- Printed front film of a controller with a display, sixteen lamps and three keys. It carries the legends and is wiped and touched daily.
- It lies in a flat recess, 135.4 mm square and 1.5 deep. Datum: the recess's centre.
- A display window, 43 x 19, lies flush in the recess at (-25.5, 22). A gap of 0.1 runs round it, and the digits behind it span 38 x 10.
- Lamp holes of 3.3 below the film: six from x 11 at 7.8 pitch, on y 29.5 and on y 13.5; four from x -48 at 14.5 pitch, on y 5. The lamps, 3 across with round heads, rise through them to 0.8 above the recess's floor.
- Keys, 11.5 across, slide in holes of 11.9 below the film and rise through it at x 19.5, 35.5 and 51.5, y -32.5, and travel 0.25.
- Indoors, -5 to 40 C.
- Quantity: 1,000 a year.

A film gives a printed, wipeable face over a plain moulding. I take polyester, 0.3 mm thick, and glue it down. A steel-rule die cuts outline and openings together, and is cheap enough for 1,000 a year.

The sheet is 135 square, so it drops into the recess with 0.2 to spare on each side.

The display opening is 40 x 16. It clears the digits and laps the window by 1.5 all round, which covers the gap at its edge.

The lamp openings are 4.4, or 1.1 larger than the holes below. That leaves 0.7 around a centred lamp, or about 0.85 around its round head at the film's level. The keys move through openings, so they do not have to bend the film. These are 13, which leaves 0.75 around a centred cap. The film can lie 0.2 off centre both ways, or 0.28 aslant, a cap can stand 0.2 off centre in its hole, and a steel-rule die strays by about 0.25: 0.73 in all. Openings of 11.9, like the holes below, would leave only 0.2, and the film could drag on a key. At the lamps, film and die stray as far, and a lamp can stand 0.15 off centre in its hole, 0.68 in all. Openings of 3.8 would leave only about 0.55 around a lamp's head, and the film could catch on it.

CAD program (build123d, mm):

```python
"""Overlay."""

from build123d import *

FACE = 135
OVERLAY_T = 0.3
DISPLAY_AT = (-25.5, 22)
DISPLAY_CUT = (40, 16)
STEP_LAMP_X, STEP_LAMP_ROWS, STEP_LAMP_PITCH = 11, (29.5, 13.5), 7.8
MODE_LAMP_X, MODE_LAMP_Y, MODE_LAMP_PITCH = -48, 5, 14.5
KEY_X, KEY_Y, KEY_PITCH = 19.5, -32.5, 16
STEP_LAMPS = [(STEP_LAMP_X + STEP_LAMP_PITCH * i, y) for y in STEP_LAMP_ROWS for i in range(6)]
MODE_LAMPS = [(MODE_LAMP_X + MODE_LAMP_PITCH * i, MODE_LAMP_Y) for i in range(4)]
LAMPS = STEP_LAMPS + MODE_LAMPS
LAMP_OPENING = 4.4  # clears a lamp of 3, however film, die and lamp stray
KEYS = [(KEY_X + KEY_PITCH * i, KEY_Y) for i in range(3)]
KEY_OPENING = 13  # clears a cap of 11.5, however film, die and cap stray
CUT = Mode.SUBTRACT


def pads(z, wide, long, *centres, r=0):
    """Rectangles on the level z."""
    with BuildSketch(Plane.XY.offset(z)) as sketch:
        with Locations(*(centres or [(0, 0)])):
            RectangleRounded(wide, long, r) if r else Rectangle(wide, long)
    return sketch.sketch


def discs(z, d, *centres):
    """Circles on the level z."""
    with BuildSketch(Plane.XY.offset(z)) as sketch:
        with Locations(*(centres or [(0, 0)])):
            Circle(d / 2)
    return sketch.sketch


with BuildPart() as overlay:
    extrude(pads(0, FACE, FACE, r=1), amount=OVERLAY_T)
    extrude(pads(0, *DISPLAY_CUT, DISPLAY_AT, r=1), amount=OVERLAY_T, mode=CUT)
    extrude(discs(0, LAMP_OPENING, *LAMPS), amount=OVERLAY_T, mode=CUT)
    extrude(discs(0, KEY_OPENING, *KEYS), amount=OVERLAY_T, mode=CUT)

result = overlay.part
```
